This piece closes one end of a rodless cylinder's piston and carries its seals. Distances are from the piston's middle. It plugs into a 14.1 mm bore of the aluminium body, whose end face is at 65 mm, and a 4 mm cross pin holds it at 46 mm. Along this bore the body is open above, in a channel 14.4 mm wide for the steel band, and below, in a slot 8 mm wide. A cup seal needs a neck of 24 mm diameter from 75 to 80.5 mm, with a flat on top 1.1 mm deep. A split wear ring, 7.4 mm long with a 14.6 mm gap at the top, sits on 28 mm.

A floating cushion seal, 16.5 mm across and 3.6 mm long, needs 0.7 mm of travel behind a welded nose whose sleeve is 2.8 mm long. A fixed 8 mm tube enters as far as 55.8 mm. A steel band above must be led up from 4.4 mm below its seat. Air reaches 8 bar, with 21 bar peaks. 10,000 a year.

So many seats on one axis would take several turning operations; moulded acetal gives them in one shot. The mould parts at the flange, which keeps flash off the seal seats.

Pressure pushes the piece against the body's end face, so the pin only holds it against friction. A 2.2 mm skirt bears there on roughly 120 mm², and 21 bar gives about 14 MPa.

The neck's flat keeps the cup seal from turning. Behind the flange lies the wear ring's seat, with two keys in the ring's gap. The 17 mm pocket holds the cushion seal, and a 9.4 mm socket runs on to 53.5 mm, 2.3 mm past the tube's tip. A 2 mm wall closes it; even 21 bar would stress that wall to only about 8 MPa.

On top, a rib 3 mm wide follows the band's curve just below it and leads the band up before it reaches the seal. The tongue and skirt are hollow, for even walls.

The model, in CadQuery:

```python
"""Piston end: neck for the cup seal, seat for the wear ring, cushion socket, tongue and band ramp.

x runs outward from the piston's middle along the bore's axis, and z points up to the band.
"""

from math import cos, radians, sin, tan
import cadquery as cq

BORE, STROKE, LENGTH = 32, 1000, 1250
SIDES = (1, -1)
MOULD_DRAFT = 0.6
MOULD_R = 0.6
CAP_L = 31
BORE_FLAT = 15
WEB_HALF = 32
SEAL_BAND_W = 11
SEAL_BAND_T = 0.3
SEAL_BAND_UNDERSIDE = BORE_FLAT - SEAL_BAND_T
SEAL_BAND_RUN = dict(level=SEAL_BAND_UNDERSIDE, rise=-4.4, radius=85, angle=12.5)
FLAT_DROP = 1.1
SPIGOT_L = 6
TUBE_FLANGE_T = 2
BUMPER_T = 3
CARRIAGE_L = 135
END_T = 2.5
BODY_HALF = CARRIAGE_L / 2 - END_T
PIN_X = 46
PIN_D = 4
PISTON_HALF = (LENGTH - STROKE) / 2 - CAP_L - SPIGOT_L - TUBE_FLANGE_T - BUMPER_T
NOSE_T = 2.5
NOSE_BORE = 9.4
NOSE_SLEEVE = 2.8
NECK_D, NECK_L, FLANGE_D, FLANGE_T = 24, 5.5, 30.6, 2.5
NECK_END = PISTON_HALF - NOSE_T
FLANGE_FRONT = NECK_END - NECK_L
FLANGE_BACK = FLANGE_FRONT - FLANGE_T
RING_SEAT_D = 28
RING_GAP = 14.6
RING_PLAY = 0.1
PISTON_WALL = 2.2
CUSHION_SEAL_D = 17
CUSHION_SEAL_L = 3.6
CUSHION_FLOAT = 0.7
CUSHION_SEAL_X = NECK_END - NOSE_SLEEVE - CUSHION_SEAL_L - CUSHION_FLOAT
TONGUE_D, TONGUE_END, SOCKET_END = 14, 40, 53.5
RAMP_W, RAMP_FOOT, RAMP_PLAY, RAMP_LAG = 3, 5.2, 0.15, 1  # a rib leads the sealing band up to the seal, which presses it home


def narrowing(length, angle=MOULD_DRAFT):
    return length * tan(radians(angle))


def inward(x):
    """A workplane at x that faces -x; its own x is the product's -y."""
    return cq.Workplane(cq.Plane(origin=(x, 0, 0), xDir=(0, -1, 0), normal=(-1, 0, 0)))


def side_view(outline):
    """A section through the axis, from its outline of (place along the axis, radius); a third number rounds that corner."""
    points = [cq.Vector(x, 0, r) for x, r, *_ in outline]
    face = cq.Face.makeFromWires(cq.Wire.makePolygon(points, close=True))
    for point, (_, _, *corner) in zip(points, outline):
        if corner:
            vertex = min(face.Vertices(), key=lambda v: (v.Center() - point).Length)
            face = face.fillet2D(corner[0], [vertex])
    return cq.Workplane("XZ").add(face.outerWire()).toPending()


def turned(outline):
    """A ring or disc with that section."""
    return side_view(outline).revolve(360, (0, 0, 0), (1, 0, 0))


def flat_room(outline, drop=FLAT_DROP):
    """What a round outline loses for its flat under the sealing band."""
    section = side_view([*((x, r - drop, *corner) for x, r, *corner in outline), (outline[-1][0], BORE), (outline[0][0], BORE)])
    return section.extrude(BORE / 2, both=True)


def under_band(level, rise, radius, angle, lift):
    """All that lies under a line along a band that climbs outward, seen from the side."""
    a = radians(angle)
    straight = (abs(rise) - 2 * radius * (1 - cos(a))) / sin(a)
    low, high = level + rise + lift, level + lift
    land_x = WEB_HALF + 2 * radius * sin(a) + straight * cos(a)
    leave_r, land_r = radius - lift, radius + lift

    def leave(t):
        return WEB_HALF + leave_r * sin(t), low + leave_r * (1 - cos(t))

    def land(t):
        return land_x - land_r * sin(t), high - land_r * (1 - cos(t))

    return (
        cq.Workplane("XZ", origin=(RAMP_LAG, 0, 0))
        .moveTo(0, 0)
        .lineTo(0, low)
        .lineTo(WEB_HALF, low)
        .threePointArc(leave(a / 2), leave(a))
        .lineTo(*land(a))
        .threePointArc(land(a / 2), (land_x, high))
        .lineTo(PISTON_HALF, high)
        .lineTo(PISTON_HALF, 0)
        .close()
    )


neck, pocket, seat, tongue, socket = NECK_D / 2, CUSHION_SEAL_D / 2, RING_SEAT_D / 2, TONGUE_D / 2, NOSE_BORE / 2
plate, wall = CUSHION_SEAL_X - 2, SOCKET_END - 2
under = under_band(**SEAL_BAND_RUN, lift=-RAMP_PLAY).extrude(SEAL_BAND_W, both=True)
seal_seat = [(NECK_END, neck - narrowing(NECK_L)), (FLANGE_FRONT, neck, MOULD_R), (FLANGE_FRONT, FLANGE_D / 2 - 0.05), (FLANGE_BACK, FLANGE_D / 2)]
ramp = (
    inward(FLANGE_BACK)
    .center(0, RAMP_FOOT + BORE / 2)
    .rect(RAMP_W, BORE)
    .extrude(FLANGE_BACK - TONGUE_END - 0.5, taper=MOULD_DRAFT)
    .intersect(under)
)
end = turned([(SOCKET_END, 0), (SOCKET_END, socket - narrowing(CUSHION_SEAL_X - SOCKET_END), MOULD_R), (CUSHION_SEAL_X, socket),
              (CUSHION_SEAL_X, pocket - narrowing(NECK_END - CUSHION_SEAL_X), MOULD_R), (NECK_END, pocket, MOULD_R),
              *seal_seat, (FLANGE_BACK, seat, MOULD_R), (BODY_HALF, seat - narrowing(FLANGE_BACK - BODY_HALF)),
              (BODY_HALF, seat - PISTON_WALL), (plate, seat - PISTON_WALL - 0.1, MOULD_R), (plate, tongue + narrowing(plate - BODY_HALF), MOULD_R),
              (TONGUE_END + 0.5, tongue - narrowing(BODY_HALF - TONGUE_END - 0.5)), (TONGUE_END, tongue - 0.8), (TONGUE_END, socket),
              (wall, socket - narrowing(wall - TONGUE_END), MOULD_R), (wall, 0)])
end = end.cut(flat_room([*seal_seat, (FLANGE_BACK - MOULD_R, FLANGE_D / 2)]))  # the neck's flat keys the seal
keys = (  # keys in the wear ring's gap
    inward(FLANGE_BACK)
    .pushPoints([(y * (RING_GAP / 2 - RING_PLAY - PISTON_WALL / 2), seat - 1.8) for y in SIDES])
    .rect(PISTON_WALL, 2)
    .extrude(FLANGE_BACK - BODY_HALF, taper=MOULD_DRAFT)
)
pin = cq.Workplane("XZ").center(PIN_X, 0).circle(PIN_D / 2).extrude(BORE, both=True)

result = end.union(keys).union(ramp).cut(pin)
```
